Between a turning planet gear and the steel wall beside it we need something hard to rub on. There are two to a planet and three planets to a reducer, so 9,000 a year.

The planet is 22 mm wide and has a recess in each face, 30.2 mm across and 0.9 mm deep. It runs in a window 22.8 mm high, on an 18 mm pin. A needle cage, 24 mm outside and 20 mm long, sits in its bore and has to be kept in by the same part. End float of the planet should come to 0.1 to 0.25 mm. The part is greased into the recess and slides into the window with the planet, before the pin is pushed through. Spur teeth give no steady thrust; speed is 1,600 rpm.

At 9,000 a year a compound die pays. It pierces and blanks the ring in one stroke from spring steel strip that is already hard, so no heat treatment can warp it. Tumbling takes off the burr.

Thickness follows from the float. The planet measures 20.2 mm between recess floors; two washers of 1.21 mm make 22.62 mm in a 22.8 mm window, leaving 0.18 mm. Each stands 0.31 mm proud of the planet's face, so the washers rub and the teeth do not.

The outside is 30 mm, 0.2 mm under the recess, which centres it while the planet slides in. The 18.2 mm bore then lets the pin pass. It covers the ends of the needle cage and so keeps it in the planet.

The model, in OpenSCAD:

```openscad
// Thrust washer.

$fn = 96;

washer_d = 30;
washer_bore = 18.2;
strip_t = 1.21;  // hard strip

linear_extrude(height = strip_t)
    difference() {
        circle(d = washer_d);
        circle(d = washer_bore);
    }
```
